A high-voltage fuse cartridge slides down a tube filled with oil, and must make contact at each end cap without any screw. Design the springy part that grips a cap.

- Cap: 22 mm in diameter. It arrives from above, and is pulled out upward when the fuse is changed. The cartridge's 20 mm body passes through the upper contact and shouldn't drag. The lower cap passes through it too, down and up again; a bevel of 1 mm at 45 degrees joins each cap to the body.
- Support: a brass ring with a socket in its lower face, 25.7 mm in diameter and 7 mm deep; above the socket the ring's bore is 24 mm. The joint must conduct.
- With the fuse home, the cap's full diameter is available from the ring's lower face to 22.5 mm below it.
- The tube's bore is 38 mm.
- Current: 36.4 A, shared by several points that each press with about 10 N.
- It must keep its grip for decades in hot mineral oil.
- 1,800 a year.

I make one slit sleeve instead of separate springs: eight fingers share the current, 36.4 / 8 = 4.6 A each, and centre the cap between them.

The sleeve is 29 mm long with a 0.8 mm wall. Its upper part is 24 mm inside and 25.6 outside, so it slips into the socket with room for solder. The slits are 1 mm wide and 20 long. They leave a solid ring of 9 mm, 7 of it in the socket, so solder can't creep into the slits and stiffen the fingers.

Lower down a cone narrows the bore to 21.5 mm over the last 4 mm. The cone leads the cap in, and the cap spreads each finger by 0.25 mm. I estimate about 10 N a finger, to be tested. The 20 mm body passes freely. On the way out the lower cap meets the upper fingers from below, where they have no cone; there the cap's own bevel spreads them.

Hard-drawn phosphor bronze is springy and conducts well. It is turned from tube and slit, then silvered for a low contact resistance. Soft solder melts cool enough to spare its temper.

The part in CadQuery (millimetres):

```python
"""Contact fingers. A slit sleeve, which the fuse's cap spreads; each finger presses with about 10 N.

z points up the tube; the brass ring's lower face is at z = -12, and its socket ends at z = -5.
"""

import cadquery as cq

FINGERS, FINGER_L, FINGER_T, FINGER_SLIT, FINGER_PRESS = 8, 20, 0.8, 1, 0.25
CONTACT_BORE = 24
FINGER_Z = (-34, -5)
LINK_D = 22


r, tip, (low, high) = CONTACT_BORE / 2, LINK_D / 2 - FINGER_PRESS, FINGER_Z
inside = [(tip, low), (tip, low + 4), (r, low + 8), (r, high)]
sleeve = (
    cq.Workplane("XZ")
    .polyline(inside + [(radius + FINGER_T, z) for radius, z in inside[::-1]])
    .close()
    .revolve(360, (0, 0, 0), (0, 1, 0))
)
slits = (
    cq.Workplane("XY", origin=(0, 0, low))
    .polarArray(r, 0, 360, FINGERS)
    .rect(8, FINGER_SLIT)
    .extrude(FINGER_L)
)

result = sleeve.cut(slits)
```
